Air bearings lift our scanning table, and magnets at its four corners pull it down to make the films stiff. This part carries one pair of magnets under a wing of the table.

The magnets are 40 × 15 × 5, end to end along the travel, one north and one south down. They face a flat steel bar whose top is 34 below the wing, and must run 1 mm above it. At that gap a pair should pull 450 N.

Take x outward from the table's side face and y inward from the table's end. The steel bar spans x = 0 to 29, so centre the magnets near x = 14. The wing is 17 wide and 7 thick; M5 screws come down through it at x = 9, y = 12 and 72, and reach 9 below it.

Room: x = 0 to 32, y = 0 to 88. The room is clean, at 20 °C. We build 48 a year, for both sides and both ends.

A holder of mild steel does two jobs: it hangs the magnets at the right height, and it closes their magnetic circuit from north to south. Aluminium would leave that circuit open at the back and lose pull.

The height follows from the gap: 34 − 1 − 5 = 28 mm. The length of 84 covers both magnets with 2 mm between them, and the width is 26.

For 450 N on 1,200 mm² the field is about 0.97 T. One magnet's flux then crosses 26 × 28 mm of steel at 0.97 × 600 / 728 = 0.8 T, well below saturation.

The wing is narrower than the holder, so the screws lie 5 inward of the magnets' line. The pull pries about the inner top edge: 450 × 13 / 8 = 730 N, or 365 N for each M5. Their threads are 11 deep.

It is a plain milled block. The two holes are symmetrical along its length, so turning it round suits the other side.

CAD program (CadQuery, mm):

```python
"""Magnet holder.

The origin is the middle of its top face, which lies under the wing at the brief's x = 14, y = 42; x points outward and z up.
WING_SCREW_X and HOLDER_X count from the table's middle, 193 inward of its side face.
"""

import cadquery as cq

PITCH = {2: 0.4, 3: 0.5, 4: 0.7, 5: 0.8, 6: 1, 8: 1.25, 10: 1.5, 12: 1.75, 20: 2.5}
PRELOAD_MAGNET = (40, 15, 5)
TABLE_MAGNET_GAP = 1  # a pair pulls 450 N
RIB_TOP = -48
CHANNEL_FLOOR = -120
BAR_H = 52
WING_SCREW_X = 202
REBATE_Z = 14
HOLDER_X = 207
HOLDER_W = 26
HOLDER_L = 84
HOLDER_SCREWS = (-30, 30)
HOLDER_H = REBATE_Z - (CHANNEL_FLOOR + BAR_H - RIB_TOP) - TABLE_MAGNET_GAP - PRELOAD_MAGNET[2]


def tapped(body, points, m, depth):
    """Blind threads; the core hole runs three pitches deeper."""
    return (
        body.faces(">Z")
        .workplane(origin=(0, 0, 0))
        .pushPoints(points)
        .cboreHole(round(m - PITCH[m], 1), m, depth, depth + 3 * PITCH[m])
    )


holder = cq.Workplane("XY", origin=(0, 0, -HOLDER_H)).box(
    HOLDER_W, HOLDER_L, HOLDER_H, centered=(True, True, False)
)
holder = tapped(holder, [(WING_SCREW_X - HOLDER_X, y) for y in HOLDER_SCREWS], 5, 11)

result = holder
```
